- Separates a wire feeder, which is at welding potential (up to about 100 V), from the earthed steel bracket it hangs under.
- Datum: centre of a pattern of four M6 screws, 70 mm along × 26 mm across. Each screw runs in an insulating bush of 8 mm, which comes down through the 5 mm bracket and 3 mm further.
- The feeder's flat top reaches 70 mm to the rear, 68 mm to the front, and 22 and 23 mm to the sides.
- The bracket ends 50 mm to the rear. It is larger than the feeder's flat top to the front and both sides.
- The feeder weighs about 4.3 kg and shakes with the arm.
- Grinding dust and spatter settle here.
- 1,500 a year.

Air and dust bridge a gap at its edges first, so the plate must stand out wherever the feeder's flat top and the bracket face each other. At 130 × 56 mm it passes the flat top's front by 6 mm and its sides by 5.5 mm. The feeder's motor reaches further to the right, but hangs 15 mm below the bracket. At the rear it ends 6 mm past the bracket; the feeder beyond that has no steel above it.

I take phenolic laminate because it stays hard under clamped screws and bears heat from spatter. A soft plastic would creep, and the screws would lose their grip. The outline and four holes are milled from sheet, with 6 mm corners.

The thickness is 4 mm. The bushes enter it by 3 mm and so overlap the insulation without touching the feeder, which lets the screws clamp the stack and not the bushes' ends. The holes are 8.5 mm, for bushes of 8 mm. The hole pattern lies 9 mm behind the plate's middle.

The part in CadQuery (millimetres):

```python
"""Insulating plate. x points to the front, y to the left and z up; the centre of the screw pattern is at x = -90, y = -13, and the feeder's flat top at z = 0."""

import cadquery as cq


def corners_of(width, height, centre=(0, 0)):
    return [(centre[0] + a * width / 2, centre[1] + b * height / 2) for a, b in ((1, 1), (-1, 1), (-1, -1), (1, -1))]


FEEDER_PAD = (130, 56)
FEEDER_PAD_THICK = 4
FEEDER_PAD_AT = (-81, -12.5)
FEEDER_BUSH_HOLE = 8.5
FEEDER_SCREWS = corners_of(70, 26, (-90, -13))

plate = (
    cq.Workplane("XY")
    .center(*FEEDER_PAD_AT)
    .rect(*FEEDER_PAD)
    .extrude(FEEDER_PAD_THICK)
    .edges("|Z")
    .fillet(6)
    .faces(">Z")
    .workplane(origin=(0, 0, 0))
    .pushPoints(FEEDER_SCREWS)
    .hole(FEEDER_BUSH_HOLE)
)

result = plate
```
